Design the support for a roller that steadies a lift carriage sideways against its rail. Measured from the roller's axis, the rail's face is 23.5 mm away on one side; square to that direction, the face of the carriage's box-tube arm is 41.9 mm away. The arm is 101.6 mm wide along the axis and ends 0.4 mm past it toward the rail, where a 19 mm end plate overhangs the arm and comes to 32 mm from the axis. The bought roller is 47 mm across and 24 wide, and its stud has a 24 mm eccentric collar 18 mm long, then an M20 x 1.5 thread. If one lift chain goes slack, the rail pushes the roller back with 9 kN. The machine works in glass dust; eighty lugs are needed a year.

A flat plate standing on the arm will do: 19.05 mm S235, laser-cut, welded on and painted with the carriage.

The thickness follows the stud. The 18 mm collar ends about 1 mm inside the plate, so the nut clamps the plate and not the collar. The 24 mm hole is reamed, because the collar has to turn in it when the roller is set.

The foot is 60 mm long on the arm. A step in its outline fits round the overhanging end plate, so the lug can be welded to both. With 9 kN at 41.9 mm the foot sees 377 N m; its modulus is 19.05 x 60.4² / 6 = 11,600 mm³, which gives 33 MPa. The roller sits 22 mm beside the plate's middle, which adds 34 MPa of twisting shear.

Toward the rail the edge lies 20 mm from the axis. That leaves 8 mm of steel beside the hole and 3.5 mm of air to the rail.

CAD program (FreeCAD, mm):

```python
"""Side roller lug."""

import FreeCAD as App
import Part
from FreeCAD import Vector

WALL = 4.76
HEAVY = 19.05
STUB_TUBE = (101.6, 76.2, WALL)
COLUMN_X = 715
WEB_IN = COLUMN_X - WALL
RAIL = 38.1
ROLLER_RISE = 80
ROLLER_PLATE_X = 649
ROLLER_D = 47
ECCENTRIC_D = 24
SIDE_ROLLER_X = WEB_IN - RAIL - ROLLER_D / 2
ROLLER_PLATE_LOW = 48


def outline(points):
    """A plate's outline through its corners."""
    corners = [Vector(x, y, 0) for x, y in points]
    return Part.Face(Part.makePolygon(corners + corners[:1]))


step, tube_face, plate_face = ROLLER_PLATE_X - SIDE_ROLLER_X, ROLLER_RISE - STUB_TUBE[1] / 2, ROLLER_RISE - ROLLER_PLATE_LOW
lug = outline([(-15, -30), (10, -30), (20, -15), (20, plate_face), (step, plate_face), (step, tube_face), (-60, tube_face), (-30, -15)]).extrude(Vector(0, 0, HEAVY))
lug = lug.cut(Part.makeCylinder(ECCENTRIC_D / 2, HEAVY))

result = lug
Part.show(result)
```
